Please design the floor of a humanoid robot's torso. Everything above the waist stands on it. Sizes count from the waist's pitch axis at the robot's middle, x forward, y left, z up.

The torso leg comes from below. Its flat top is at z = 96, within x = ±40 and y = −53 to −12, with clearance holes for M6 at x = ±32, y = −33 and −20. The side walls have their inner faces at y = ±74, and M4 clearance holes at x = −36, −2 and 32, all at z = 100. A 6.9 kg battery stands on top on two rails outside y = ±56, with M5 threads in its underside at x = −20 and 16, y = ±66. Trays close the torso at x = −46 and x = 64.

The waist drive puts up to 160 N m about y through the leg. The torso is dry inside. Quantity: 100 a year.

The leg stands on the right, so half of its torque must cross the floor to the left wall. A flat plate of 7075-T6, milled on both sides, does that and takes threads in its edges.

It is 8 mm thick, which centres the M4 edge threads at z = 100 with 2 mm of metal above and below. The leg's four M6 threads go right through. At 160 N m each pair carries 160 / 0.064 = 2.5 kN. The battery's screws pass up through 5.5 mm holes.

Nothing bears on the middle of the left half, so a window of 70 × 52 mm saves about 80 g. The strips before and behind it are 22 and 16 mm wide, 89 mm apart. Half the torque loads each with 0.9 kN. Held at both ends, the narrow one sees 900 × 26 / (16 × 8² / 6) = 137 MPa, well under the alloy's yield.

CAD program (build123d, mm):

```python
"""Torso base."""

import math
from build123d import *

LEFT, RIGHT = 1, -1
SIDES = {LEFT: "left", RIGHT: "right"}
FRAME_X = (-46, 64)
FRAME_Y = (74, 82)
FRAME_Z = (104, 422)
DECK_T = 8
DECK_SCREWS = [(-36, 100), (-2, 100), (32, 100), (-10, 426), (27, 426)]
BATTERY_FEET = [(x, y) for x in (-20, 16) for y in (-66, 66)]
LEG_SCREWS = [(x, y) for x in (-32, 32) for y in (-33, -20)]
X, Y, Z, ORIGIN = Vector(1, 0, 0), Vector(0, 1, 0), Vector(0, 0, 1), Location()
WAYS = {"x": X, "y": Y, "z": Z}
SKETCH_PLANES = {"x": Plane.YZ, "y": Plane.XZ, "z": Plane.XY}
CENTRE = [(0, 0)]
PITCH = {2: 0.4, 2.5: 0.45, 3: 0.5, 4: 0.7, 5: 0.8, 6: 1, 8: 1.25}
CLEARANCE = {2: 2.4, 2.5: 2.9, 3: 3.4, 4: 4.5, 5: 5.5, 6: 6.6, 8: 9}
FAR = 600


def way(place, direction=Z):
    return (place * Pos(direction)).position - place.position


def symmetric(half):
    """The corners of a whole outline from those of its +v half."""
    return [*half, *[(u, -v, *r) for u, v, *r in reversed(half)]]


def outline(corners):
    """A polygon through (u, v) or (u, v, corner radius)."""
    points, stations = [Vector(*c[:2]) for c in corners], []
    for k, (corner, p) in enumerate(zip(corners, points)):
        radius = corner[2] if len(corner) > 2 else 0
        back, on = (points[k - 1] - p).normalized(), (points[(k + 1) % len(points)] - p).normalized()
        half = math.radians(back.get_angle(on)) / 2
        reach = radius / math.tan(half)
        stations.append([p + back * reach, p + (back + on).normalized() * (radius / math.sin(half) - radius), p + on * reach] if radius else [p])
    edges = []
    for here, after in zip(stations, stations[1:] + stations[:1]):
        if len(here) == 3:
            edges.append(Edge.make_three_point_arc(*here))
        if (after[0] - here[-1]).length > 1e-6:
            edges.append(Edge.make_line(here[-1], after[0]))
    return Face(Wire(edges))


def box(u0, u1, v0, v1, radius=0):
    return outline([(u0, v0, radius), (u1, v0, radius), (u1, v1, radius), (u0, v1, radius)])


def discs(diameter, spots=CENTRE):
    with BuildSketch(mode=Mode.PRIVATE) as sketch:
        with Locations(*spots):
            Circle(diameter / 2)
    return sketch.sketch


def pad(sketch, axis, start, end, at=ORIGIN, mode=Mode.ADD):
    """Extrudes a sketch along an axis. Its (u, v) are (y, z), (x, z) or (x, y)."""
    placed = at * Pos(WAYS[axis] * min(start, end)) * SKETCH_PLANES[axis].location * sketch
    return extrude(placed, amount=abs(end - start), dir=way(at, WAYS[axis]), mode=mode)


def cut(sketch, axis, start=-FAR, end=FAR, at=ORIGIN):
    pad(sketch, axis, start, end, at, Mode.SUBTRACT)


def holes(diameter, spots, axis, start=-FAR, end=FAR, at=ORIGIN):
    cut(discs(diameter, spots), axis, start, end, at)


def tapped(size, spots, axis, mouth, end, at=ORIGIN):
    """Blind threads, with the core hole two pitches deeper."""
    holes(size, spots, axis, mouth, end, at)
    holes(size - PITCH[size], spots, axis, mouth, end + math.copysign(2 * PITCH[size], end - mouth), at)


top = FRAME_Z[0]
with BuildPart() as part:
    pad(outline(symmetric([(62, 56, 6), (44, FRAME_Y[0], 6), (FRAME_X[0], FRAME_Y[0], 3)])), "z", top - DECK_T, top)
    cut(box(-30, 40, 0, 52, 10), "z")
    holes(6, LEG_SCREWS, "z")
    holes(CLEARANCE[5], BATTERY_FEET, "z")
    for side in SIDES:
        tapped(4, DECK_SCREWS[:3], "y", side * FRAME_Y[0], side * (FRAME_Y[0] - 10))

result = part.part
```
